The rotating output of a planetary gearbox, driven by five planets. z runs from the mounting face towards the motor.

The customer's end is fixed: 14 h7, plain, 30 mm long, tip at z = -35, M5 centre thread to DIN 332. Two bearings of 17 mm bore have inner rings, 22.8 mm outside, at z = -0.95 to 9.05 and 10.45 to 20.45. Ahead of them come a 0.5 mm shim and a 17 × 1 circlip. The planets' pins, 6.5 h5, stand 18.75 mm from the axis, 72° apart, and the planets' washers rest at z = 28.35. This piece goes in from behind, through ring teeth 49.2 mm across.

Peak torque is 45 Nm, or 480 N a pin, acting 4.56 mm behind the washer face. The shaft also takes 400 N sideways at z = -20 and 500 N endwise. Inertia should be low. 3,000 a year.

Cut from 50 mm bar, 63 mm long, this piece would start at nearly 1 kg and end near 0.14 kg. At 3,000 a year a forging pays. It is 42CrMo4, turned and milled, tempered to 32 HRC, then ground at the seats and, in one holding, at all five pin holes.

The weakest section is the 13.59 mm undercut at the shaft's collar. There 45 Nm gives 16 × 45,000 / (π × 13.59³) = 91 MPa of shear, and the side load adds 24 MPa of bending.

The disc is 7.5 mm thick, to grip pins that are held at one end only. The holes are 6.48 mm, for 0.02 mm of press. To save inertia, the disc is cut to an 11 mm lobe round each pin. Across the lobes it measures 48.5 mm and passes the ring teeth. A 22 mm shoulder, 0.4 mm high, meets the inner ring only and keeps the disc off the outer one.

CAD program (CadQuery, mm):

```python
"""Carrier shaft. z = 0 lies in the plane of the mounting face."""

from math import cos, pi, radians, sin, sqrt, tan
import cadquery as cq

LEAD_IN = 0.5  # chamfer of the shaft's tip
SMALL_LEAD_IN = 0.3
THREADS = {2.5: (0.45, 2.05), 4: (0.7, 3.3), 5: (0.8, 4.2), 8: (1, 7)}
DRILL_POINT = 118
SHAFT_D = 13.99
SHAFT_LENGTH = 30
SHAFT_REACH = 35
SHAFT_FILLET = 0.8  # undercut at the collar, DIN 509 E
UNDERCUT_WIDTH = 2.5
UNDERCUT_DEPTH = 0.2
UNDERCUT_ANGLE = 15
UNDERCUT_D = SHAFT_D - 2 * UNDERCUT_DEPTH
UNDERCUT_RAMP = UNDERCUT_DEPTH / tan(radians(UNDERCUT_ANGLE))
CENTRE_THREAD = 5  # centre hole DIN 332-D M5
CENTRE_MOUTH_D = 8.1
CENTRE_CONE = 60
CENTRE_NECK_D = 5.3
CENTRE_NECK_DEPTH = 4
CENTRE_THREAD_DEPTH = 12.5
CENTRE_DRILL_DEPTH = 17
MODULE = 0.5
SUN_TEETH = 50
PLANET_TEETH = 25
PLANETS = 5  # the small planets of a 3:1 stage: 300 N on each at the rated torque, 480 N at the peak
FIRST_PLANET = 270  # the first pin lies towards -Y, which is up in the gearbox as drawn
ORBIT = MODULE * (SUN_TEETH + PLANET_TEETH) / 2
OUT_BEARING = (17, 35, 10)  # bore, outside, width
FRONT_BEARING_AT = -1
SEAT_FIT = 0.005  # k5 on the shafts
OUT_SEAT_D = OUT_BEARING[0] + SEAT_FIT
SNAP_RING = dict(t=1.5, width=2.3, gap=6)  # SB 35, between the bearings' outer rings
GROOVE_PLAY = 0.1  # a groove is this much wider than its ring
SHIM_T = 0.5  # picked to hold the inner rings home
SPACER_T = 1.4  # graded for 100 to 300 N of preload: the rated side load then moves the planets by less than 0.02
PRELOAD_SHIFT = (SNAP_RING["t"] - SPACER_T) / 2  # of each inner ring against its outer ring
SNAP_RING_AT = FRONT_BEARING_AT + OUT_BEARING[2]
REAR_BEARING_AT = SNAP_RING_AT + SNAP_RING["t"]
FRONT_INNER_AT = FRONT_BEARING_AT + PRELOAD_SHIFT
REAR_INNER_AT = REAR_BEARING_AT - PRELOAD_SHIFT
SHOULDER_AT = REAR_INNER_AT + OUT_BEARING[2]
SHIM_AT = FRONT_INNER_AT - SHIM_T
CLIP = dict(groove=16.2, t=1, back=2.3, ends=2.2, lug=3.4, lug_width=2.9, eye=1.7)  # DIN 471 17 x 1
OUT_CLIP_AT = SHIM_AT - CLIP["t"]
SHOULDER_D = 22
SHOULDER_HEIGHT = 0.4  # keeps the disc off the outer ring
RELIEF_WIDTH = 1.5  # run-out for the grinding wheel
RELIEF_DEPTH = 0.2
DISC_T = 7.5
LOBE_D = 11  # the disc is cut to a lobe round each pin, to save inertia
SCALLOP_D = 16  # between the lobes
DISC_D = 2 * ORBIT + LOBE_D  # it passes the ring's teeth
DISH_D = 18
DISH_DEPTH = 1  # left as forged
DISH_FILLET = 2
PIN_D = 6.5  # h5 raceway of the needles
PIN_HOLE_D = PIN_D - 0.02  # ground; the fit presses twice as hard as the peak load prises
PIN_MOUTH = 0.2  # chamfer of the pin holes
DISC_AT = SHOULDER_AT + SHOULDER_HEIGHT
DISC_BACK_AT = DISC_AT + DISC_T


def turned(*corners):
    """A round piece about z, from the (diameter, z) corners of its half section."""
    return (cq.Workplane("XZ").polyline([(d / 2, z) for d, z in corners]).close()
            .revolve(360, (0, 0), (0, 1)))


def point_length(d):
    """The length of a drill's point."""
    return d / 2 / tan(radians(DRILL_POINT / 2))


def polar(radius, angle):
    return radius * cos(angle), radius * sin(angle)


def lobe_arcs():
    """The carrier's outline as (start, middle, end) arcs, anticlockwise: a lobe round each pin, then a scallop."""
    half, apart = pi / PLANETS, (LOBE_D + SCALLOP_D) / 2
    scallop_at = ORBIT * cos(half) + sqrt(apart ** 2 - (ORBIT * sin(half)) ** 2)
    touch = lambda pin, scallop: tuple(p + (s - p) * LOBE_D / 2 / apart for p, s in zip(pin, scallop))
    arcs = []
    for angle in (radians(FIRST_PLANET) + 2 * half * k for k in range(PLANETS)):
        pin, next_pin = polar(ORBIT, angle), polar(ORBIT, angle + 2 * half)
        before, after = polar(scallop_at, angle - half), polar(scallop_at, angle + half)
        arcs += [(touch(pin, before), polar(DISC_D / 2, angle), touch(pin, after)),
                 (touch(pin, after), polar(scallop_at - SCALLOP_D / 2, angle + half), touch(next_pin, after))]
    return arcs


tip, collar = -SHAFT_REACH, SHAFT_LENGTH - SHAFT_REACH
undercut, groove_to = collar - UNDERCUT_WIDTH, OUT_CLIP_AT + CLIP["t"] + GROOVE_PLAY
relief_d, relief_from = OUT_SEAT_D - 2 * RELIEF_DEPTH, SHOULDER_AT - RELIEF_WIDTH
cone = (CENTRE_MOUTH_D - CENTRE_NECK_D) / 2 / tan(radians(CENTRE_CONE / 2))

shaft = (
    cq.Workplane("XZ")
    .moveTo(0, tip)
    .lineTo(SHAFT_D / 2 - LEAD_IN, tip)
    .lineTo(SHAFT_D / 2, tip + LEAD_IN)
    .lineTo(SHAFT_D / 2, undercut)
    .lineTo(UNDERCUT_D / 2, undercut + UNDERCUT_RAMP)
    .lineTo(UNDERCUT_D / 2, collar - SHAFT_FILLET)
    .tangentArcPoint((UNDERCUT_D / 2 + SHAFT_FILLET, collar), relative=False)
    .lineTo(OUT_SEAT_D / 2 - SMALL_LEAD_IN, collar)
    .lineTo(OUT_SEAT_D / 2, collar + SMALL_LEAD_IN)
    # groove of the clip
    .lineTo(OUT_SEAT_D / 2, OUT_CLIP_AT)
    .lineTo(CLIP["groove"] / 2, OUT_CLIP_AT)
    .lineTo(CLIP["groove"] / 2, groove_to)
    .lineTo(OUT_SEAT_D / 2, groove_to)
    # relief at the shoulder
    .lineTo(OUT_SEAT_D / 2, relief_from)
    .lineTo(relief_d / 2, relief_from)
    .lineTo(relief_d / 2, SHOULDER_AT)
    .lineTo(SHOULDER_D / 2, SHOULDER_AT)
    .lineTo(SHOULDER_D / 2 + SHOULDER_HEIGHT, DISC_AT)
    .lineTo(0, DISC_AT)
    .close()
    .revolve(360, (0, 0), (0, 1))
)

arcs = lobe_arcs()
outline = cq.Workplane("XY", origin=(0, 0, DISC_AT)).moveTo(*arcs[0][0])
for _, middle, end in arcs:
    outline = outline.threePointArc(middle, end)
disc = outline.close().extrude(DISC_T)

dish = turned((0, DISC_BACK_AT), (DISH_D + 2 * DISH_DEPTH, DISC_BACK_AT), (DISH_D, DISC_BACK_AT - DISH_DEPTH),
              (0, DISC_BACK_AT - DISH_DEPTH)).faces("<Z").edges().fillet(DISH_FILLET)

centre_hole = turned((0, tip), (CENTRE_MOUTH_D, tip), (CENTRE_NECK_D, tip + cone),
                     (CENTRE_NECK_D, tip + CENTRE_NECK_DEPTH),
                     (0, tip + CENTRE_NECK_DEPTH + point_length(CENTRE_NECK_D)))
drill_d = THREADS[CENTRE_THREAD][1]
centre_thread = turned((0, tip), (CENTRE_THREAD, tip), (CENTRE_THREAD, tip + CENTRE_THREAD_DEPTH),
                       (drill_d, tip + CENTRE_THREAD_DEPTH), (drill_d, tip + CENTRE_DRILL_DEPTH),
                       (0, tip + CENTRE_DRILL_DEPTH + point_length(drill_d)))

carrier = shaft.union(disc).cut(dish).cut(centre_hole).cut(centre_thread)
carrier = (
    carrier.faces(">Z").workplane(origin=(0, 0, DISC_BACK_AT))
    .polarArray(ORBIT, FIRST_PLANET, 360, PLANETS)
    .cskHole(PIN_HOLE_D, PIN_HOLE_D + 2 * PIN_MOUTH, 90, DISC_T)
)

result = carrier
```
